Design the piece that hangs one end of a driven axle from a vehicle's frame rail. Taking the axle's centre as datum, the rail is a 40 mm square steel tube with 4 mm corners; its underside is 31 mm above, and the piece goes on its flat outer face. A bought flange bearing bolts against the piece from the inboard side with two M10 bolts, level with the axle and 90 mm apart; the bearing's centre lies 15 mm inboard of that seat. A spacer 28 mm across turns on the axle where it passes the piece, and a roller begins 17 mm outboard of the rail's face. The axle must go in from below with bearings and rollers already on it. The worst upward load at the bearing is 1.2 kN, outdoors-like damp is normal, and 160 are needed a year.

The axle arrives complete, so a closed hole is no use. The plate has a slot 32 mm wide, open at the bottom, whose round end is centred on the axle. The 28 mm spacer turns in it with 2 mm all round.

It is 8 mm S235 plate, laser-cut and welded to the rail, which leaves 9 mm to the roller. The bearing sits inboard of the plate, so 1.2 kN acts 19 mm from the plate's middle and bends it with 23 N m. Level with the bolts, slot and holes leave 72 mm of its width, which gives 30 MPa.

The two M10 holes are tapped in the plate itself, 8 mm deep, so no nuts have to be held beside the roller. The plate is 124 mm wide at the bolts and narrows to 90 at the top. It ends 6 mm below the rail's top, on the flat and clear of the rounded corner.

The part in build123d (millimetres):

```python
"""Drive hanger."""

import math
from build123d import *

STEP_Z = 143
SHEET_T = 2  # the floor sheet under the rail
TUBE = 40
FRAME_LOW = STEP_Z + SHEET_T
FRAME_TOP = FRAME_LOW + TUBE
AXLE_Z = 114
HANGER_T, HANGER_TOP, HANGER_SLOT = 8, FRAME_TOP - 6, 32  # each axle is lifted in from below with its rollers on
UNIT_BOLTS = 90
HIGH = (Align.CENTER, Align.CENTER, Align.MAX)


def polar(radius, degrees):
    return radius * math.cos(math.radians(degrees)), radius * math.sin(math.radians(degrees))


def ring_of(diameter, count, z=0, start=0):
    return [Pos(*polar(diameter / 2, start + 360 * k / count), z) for k in range(count)]


def holes(places, diameter, depth):
    with Locations(*places):
        Cylinder(diameter / 2, depth, align=HIGH, mode=Mode.SUBTRACT)


def outline(*corners):
    """A face through corners (x, y), or (x, y, radius) where they are rounded."""
    points = [c[:2] for c in corners]
    turning = sum(a[0] * b[1] - b[0] * a[1] for a, b in zip(points, points[1:] + points[:1]))
    with BuildSketch() as face:
        Polygon(*(points if turning > 0 else points[::-1]), align=None)
        for x, y, radius in (c for c in corners if len(c) > 2):
            fillet(face.vertices().sort_by_distance((x, y, 0))[0], radius)
    return face.sketch


top, low = HANGER_TOP - AXLE_Z, -18
with BuildPart() as hanger:
    with BuildSketch():
        add(outline((-45, top, 4), (-62, 10, 10), (-62, low, 10), (62, low, 10), (62, 10, 10), (45, top, 4)))
        with Locations((0, low)):
            SlotCenterToCenter(-2 * low, HANGER_SLOT, rotation=90, mode=Mode.SUBTRACT)
    extrude(amount=HANGER_T)
    holes(ring_of(UNIT_BOLTS, 2, HANGER_T), 10, HANGER_T)

result = hanger.part
```
